A drone's outrunner motor needs the turning cup that holds its magnets and carries the propeller. Take the propeller yoke's underside as zero and measure down. The yoke has four M4 screws on a 30 mm circle; its blade bolts, 35 mm from the axis, hang to 8 mm. A 15.04 mm shaft comes through from above, its 19 mm head resting at zero, and is full size to 14 mm. The fixed windings reach up to 13 mm. The steel magnet ring, 95.9 mm outside and 93 mm inside, lies from 14.5 to 36.5 mm, and the fixed rim below starts at 39 mm. It must pass 150 N of lift and 5.3 N m at 4,070 rpm, let cooling air through and stand rain. Annual quantity: 720.

Magnets and shaft must run true to each other, so both seats are turned in one chucking, from 6061-T6; the steel ring carries the flux.

A 40 mm boss stands 9 mm above the roof, which keeps the blade bolts 1 mm clear of it. The roof is 3 mm thick and passes 1 mm over the windings. The skirt, 99 mm across, is 1.5 mm thick round the ring, has a shoulder that sets the ring's height, and ends 2 mm above the fixed rim.

The shaft is pressed into a 15 mm bore, 12 mm long. Lift pushes the boss against the shaft's head, and torque goes from the magnets through the roof to the four M4 threads, so the press fit does not drive the propeller. Six 16 mm vents at 33 mm radius let air in, which the spin throws out under the skirt, and leave 17 mm webs. Their upper edges are chamfered 0.3 mm.

The part in build123d (millimetres):

```python
"""Bell. z points up; the yoke's underside, the brief's zero, is at z = 60."""

import math
from build123d import *

def sin(angle):
    return math.sin(math.radians(angle))


def cos(angle):
    return math.cos(math.radians(angle))


def polar(radius, angle):
    return radius * cos(angle), radius * sin(angle)


RING_D = 96
RING_BORE = 93
RING_TOP = 45.5
BELL_D, BELL_Z, BELL_ROOF, BELL_TOP, BOSS_D, BOSS_TOP = 99, 23, 48, 51, 40, 60
VENTS, VENT_D, VENT_R, VENT_CHAMFER = 6, 16, 33, 0.3
SHAFT_SEAT_D = 15
BELL = [(RING_D, BELL_Z, 0.4), (BELL_D, BELL_Z, 0.3), (BELL_D, BELL_TOP, 2.5), (BOSS_D, BELL_TOP), (BOSS_D, BOSS_TOP, 0.5), (SHAFT_SEAT_D, BOSS_TOP, 0.5),
        (SHAFT_SEAT_D, BELL_ROOF), (RING_BORE, BELL_ROOF), (RING_BORE, RING_TOP), (RING_D, RING_TOP)]
HUB_SCREWS = [polar(15, 45 + 90 * k) for k in range(4)]  # four M4 on a 30 mm circle


def corners(profile):
    """A turned profile of (diameter, z) or (diameter, z, chamfer) as (radius, z) points."""
    points, out = [Vector(p[0] / 2, p[1]) for p in profile], []
    for k, (p, at) in enumerate(zip(profile, points)):
        out += [at + (points[j % len(points)] - at).normalized() * p[2] for j in (k - 1, k + 1)] if len(p) > 2 else [at]
    return [(p.X, p.Y) for p in out]


def turned(profile):
    with BuildPart() as part:
        with BuildSketch(Plane.XZ):
            Polygon(*corners(profile), align=None)
        revolve(axis=Axis.Z)
    return part.part


with BuildPart() as bell:
    add(turned(BELL))
    with Locations((0, 0, BELL_TOP)), PolarLocations(VENT_R, VENTS):
        CounterSinkHole(VENT_D / 2, VENT_D / 2 + VENT_CHAMFER, counter_sink_angle=90)
    with Locations(*[(*p, BOSS_TOP) for p in HUB_SCREWS]):
        Hole(4 / 2)

result = bell.part
```
